Pilots change the battery of this small quadcopter by hand, without tools, and this part, 500 a year, holds the pack up against the belly. Measured from the belly's underside and the craft's middle, the pack is 18 mm wide and 88 mm long with its lower face 15 mm down, and foam above presses it downward with about 12 N; the belly offers two slots at least 12.6 mm long, each with a ledge whose edge is 13.7 mm from the middle and whose upper face is 3.5 mm up and slopes 15 degrees down and outward, and four fins that leave 20.5 mm between them, 22.6 mm fore and aft of the middle. The ground is 23.7 mm down. A hard landing throws the pack on it with 150 N, and a finger may push it sideways with 20 N.

Two spring hooks do the work of a latch, so the cradle is one moulding in PA6-GF30 with no loose pieces. The hooks stand upright, 18.5 mm from the pack's lower face to the barb. That length lets them bend 0.8 mm past the ledges at 0.5% strain, easily pinched by hand.

The barbs slope 15 degrees like the ledges, so a pull draws them tighter. In a hard landing each hook carries 75 N: about 5 MPa of tension, and some 27 MPa of bending, as the barb bears 1.1 mm off the hook's middle.

A yoke 12 mm wide and 2.8 mm thick joins the hooks. It is stiff because any sag tips the barbs inward, toward release, against the slope of the ledges. Under 150 N spread over the pack's width it sees about 39 MPa, and it still clears the ground by 5.9 mm. The rest of the plate is 1.8 mm thick and 47 mm long, enough to reach all four fins. They guide it with 0.15 mm of play a side and take sideways pushes off the hooks.

The model, in build123d:

```python
"""Battery cradle. A plate under the battery, between the belly's fins, or cheeks. Two upright hooks on a stiff yoke spring into slots of the belly, where a load draws them tighter; pinch them to take it off."""

import math
from build123d import *

DRAFT = 0.6
SLOPE = math.tan(math.radians(DRAFT))
PACK_W = 18
PACK_LOW = -15
PACK_H = 22
PACK_L = 88
PACK_PLAY = 1
FOAM_SQUEEZED = 2.7
WELL_TOP = PACK_LOW + PACK_H + FOAM_SQUEEZED
WELL_X, WELL_Y = (side / 2 + PACK_PLAY + WELL_TOP * SLOPE for side in (PACK_W, PACK_L))  # half the width and length of the belly's well round the pack, at its mouth
CRADLE_L, CRADLE_T, CRADLE_PLAY = 47, 1.8, 0.15
CHEEK_H = 17
CRADLE_X = WELL_X + CHEEK_H * SLOPE - CRADLE_PLAY
HOOK_W, HOOK_X, HOOK_ROOT, HOOK_T, HOOK_PLAY, YOKE_T = 12, 13.6, 1.45, 1.2, 0.1, 2.8
BARB = 0.9
BARB_H = 2.4
CATCH_Z = 3.5
UNDERCUT = 15
UNDERCUT_SLOPE = math.tan(math.radians(UNDERCUT))
HOOK_FOOT, BARB_Z = HOOK_X - (CATCH_Z - PACK_LOW) * SLOPE, CATCH_Z + HOOK_PLAY * UNDERCUT_SLOPE
HOOK_OUTSIDE = [(HOOK_FOOT, PACK_LOW), (HOOK_X, BARB_Z), (HOOK_X + BARB, BARB_Z - BARB * UNDERCUT_SLOPE)]

low, top, inside = PACK_LOW - YOKE_T, BARB_Z + BARB_H, HOOK_FOOT - HOOK_ROOT
with BuildPart() as yoke:
    with BuildSketch(Plane.XZ) as side:
        Polygon((0, low), (HOOK_FOOT, low), *HOOK_OUTSIDE, (HOOK_X - 0.4, top), (HOOK_X - HOOK_T, top), (inside, PACK_LOW), (0, PACK_LOW), align=None)
        fillet(side.vertices().sort_by_distance((HOOK_FOOT, low))[0], YOKE_T - 0.8)
        fillet(side.vertices().sort_by_distance((inside, PACK_LOW))[0], 0.8)
        mirror(about=Plane.YZ)
    extrude(amount=HOOK_W, both=True)
    with BuildSketch(Plane.YZ):
        tip = HOOK_W / 2 - (top - PACK_LOW) * SLOPE
        Polygon((-HOOK_W / 2, low), (HOOK_W / 2, low), (HOOK_W / 2, PACK_LOW), (tip, top), (-tip, top), (-HOOK_W / 2, PACK_LOW), align=None)
    extrude(amount=2 * HOOK_X, both=True, mode=Mode.INTERSECT)
with BuildPart() as cradle:
    with BuildSketch(Plane.XY.offset(PACK_LOW)):
        RectangleRounded(2 * CRADLE_X, CRADLE_L, 1)
    extrude(amount=-CRADLE_T)
    add(yoke.part)

result = cradle.part
```
